Air muscles on a worn forearm cuff each end in a ball stud: a 6.95 mm ball, a 2.6 mm neck and an M5 thread, pulling with up to 150 N and swinging by up to 10° in any direction. The muscle's 8 mm hexagon begins 7 mm from the ball's centre. Design the anchor that holds the ball 13.3 mm above a 1.5 mm steel plate, passing a 12.1 mm hole in the cuff's wall on the way. The plate has a 6.1 mm hole for an M4x10 screw from below and a slot for a 1.5 mm pin, 4.6 mm from the centre, that fixes the direction of pull. Surroundings are cold, damp and disinfected, and the yearly need is 200.

A 12 mm round body fits the wall's hole and is quickly turned from aluminium 6061-T6. Hard anodising gives the ball a wearing surface and protects against the damp.

The stud goes in from behind, thread first, through a 7 mm cross bore. The bore ends in a spherical seat round a 5.5 mm mouth: the M5 thread passes, the ball can't. An acetal plug, pressed into the bore behind the ball, keeps it in when the muscle goes slack. The seat's ring is π/4 × (7² − 5.5²) = 14.7 mm². The screw's thread runs out into the socket and takes 1.7 mm² of the ring, so 150 N presses the other 13.0 mm² with 11.5 MPa. The screw ends 1.3 mm below the socket; one of 12 mm would jam the ball. Beyond the mouth a 30° flare lets the neck swing by 27°. Up or down, the muscle's hexagon meets the post earlier, at 12°, which still leaves the 10° needed. Two millimetres of metal remain over the socket.

The pull tips the post with 150 × 13.3 = 2.0 N·m. The 12 mm foot rests round a 6.1 mm hole, and its edge starts to lift when moment over preload exceeds (12² + 6.1²) / (8 × 12) = 1.89 mm. Keeping it shut takes about 1,060 N of preload, which an M4 gives. A 6 mm spigot, 1.3 mm long, stays just short of the plate's far face and centres the post; a 1.5 mm hole in the foot takes the aiming pin.

CAD program (CadQuery, mm):

```python
"""Post."""

import math
import cadquery as cq

WALL = 3
SCREW_D = 4
POST_D = 12
POST_CAP = 5.5
BALL_UP = 10
BAND_BALL_UP = 9
SPIGOT_D = 6
SPIGOT_L = 1.3
POST_TAP = 12
CLOCK_D, CLOCK_L, CLOCK_AT = 1.5, 5, 4.6  # a spring pin in its foot aims each post and keeps it from turning
SOCKET_D, MOUTH_D, MOUTH_FLARE = 7, 5.5, 30  # the mouth lets a stud's neck swing 27 degrees; hard anodised, and packed with food-grade grease
POST_SUNK = WALL + 0.3
RISER_H = 19


def turned(profile):
    """A round piece from its half section of (radius, height) points."""
    return cq.Workplane("XZ").polyline(profile).close().revolve(360, (0, 0), (0, 1))


TAP_DRILL = 3.3
MOUTH_X = math.sqrt(SOCKET_D ** 2 - MOUTH_D ** 2) / 2
POST_EDGE = 0.5
BALLS = {"Post": POST_SUNK + BALL_UP, "Hand post": BAND_BALL_UP, "Palm post": RISER_H + BAND_BALL_UP}
CLOCK_DEEP = CLOCK_L - SPIGOT_L


def post_profile(ball):
    """Half section of a post, from its spigot up."""
    return [(0, -SPIGOT_L), (SPIGOT_D / 2 - 0.3, -SPIGOT_L), (SPIGOT_D / 2, 0.3 - SPIGOT_L), (SPIGOT_D / 2, 0), (POST_D / 2, 0),
            (POST_D / 2, ball + POST_CAP - POST_EDGE), (POST_D / 2 - POST_EDGE, ball + POST_CAP), (0, ball + POST_CAP)]


def post_tap(ball):
    """How far up a post is tapped; in a short one the thread runs out into the socket."""
    return min(ball - 1, POST_TAP)


ball = BALLS["Post"]

tap_end = cq.Workplane("XY", origin=(0, 0, post_tap(ball)))
screw = tap_end.circle(SCREW_D / 2).extrude(-20)
drill = tap_end.circle(TAP_DRILL / 2).extrude(1.5, both=True)
clock = cq.Workplane("XY").center(CLOCK_AT, 0).circle(CLOCK_D / 2).extrude(CLOCK_DEEP)

# the socket: a bore from the back, its round end, and the flared mouth
socket = (
    cq.Workplane("XY", origin=(0, 0, ball))
    .moveTo(-POST_D, 0)
    .lineTo(-POST_D, SOCKET_D / 2)
    .lineTo(0, SOCKET_D / 2)
    .tangentArcPoint((MOUTH_X, MOUTH_D / 2), relative=False)
    .lineTo(MOUTH_X + 5, MOUTH_D / 2 + 5 * math.tan(math.radians(MOUTH_FLARE)))
    .lineTo(MOUTH_X + 5, 0)
    .close()
    .revolve(360, (0, 0), (1, 0))
)

result = turned(post_profile(ball)).cut(screw).cut(drill).cut(clock).cut(socket)
```
